In a flyweight governor, each weight slides outward on a stud and, after 3 mm, must start to compress a strong spring. This piece holds that spring and passes the push on. Two per pump, 3,000 a year.

All radii are from the shaft axis. The stud is 9.94 mm in diameter out to a shoulder at 55 mm, then M8. The spring is 24 mm outside and 17.6 mm inside; it must sit at 29 mm, with its outer end against a fixed cap at 65 mm. It presses with 261 N there and 408 N when 7 mm shorter. The weight's flat floor, with a 10 mm hole, rests at 24 mm and may travel 10 mm in all, then must stop. A lighter spring, 24.6 mm inside, surrounds everything. Speeds reach 1,400 rpm, in oil.

One turned sleeve can do three things: seat the spring, keep its preload off the weight at low speed, and end the travel.

A 24 mm rim, 2 mm thick, carries the spring at 29 mm. Its underside is at 27 mm, where the weight meets it after 3 mm. The sleeve above is 16 mm across, inside the spring, and ends at 58 mm. It therefore meets the cap after another 7 mm, which stops the weight at 10 mm.

The bore is 10.1 mm and slides on the stud. At 55 mm it steps in to 8.3 mm, so a lip rests on the stud's shoulder and holds the preload; 261 N on that ring is about 11 MPa. The lip still clears the M8 thread as it moves out.

Such modest stresses allow free-cutting steel, 11SMnPb30, turned and bored from bar.

The part in CadQuery (millimetres):

```python
"""Governor seat."""

import cadquery as cq

WEIGHT_FLOOR = 24
WEIGHT_LIFT = 10
IDLE_LIFT = 3
STUD_SHOULDER = 55
CAP_R = 65
SEAT_R = WEIGHT_FLOOR + IDLE_LIFT + 2
GOVERNOR_SEAT = [SEAT_R - 2, (24, SEAT_R), (16, CAP_R - WEIGHT_LIFT + IDLE_LIFT)]
GOVERNOR_SEAT_BORE = [GOVERNOR_SEAT[0], (10.1, STUD_SHOULDER), (8.3, GOVERNOR_SEAT[-1][-1])]


def corners(rows):
    """A turned outline as (diameter, height) corners."""
    z, out = rows[0], []
    for d, to in rows[1:]:
        out += [(d, z), (d, to)]
        z = to
    return out


def spin(rows):
    points = [(d / 2, z) for d, z in corners(rows)]
    return (
        cq.Workplane("XZ")
        .polyline([(0, points[0][1]), *points, (0, points[-1][1])])
        .close()
        .revolve(360, (0, 0, 0), (0, 1, 0))
    )


outside = GOVERNOR_SEAT
bore = GOVERNOR_SEAT_BORE

result = spin(outside).cut(spin(bore))
```
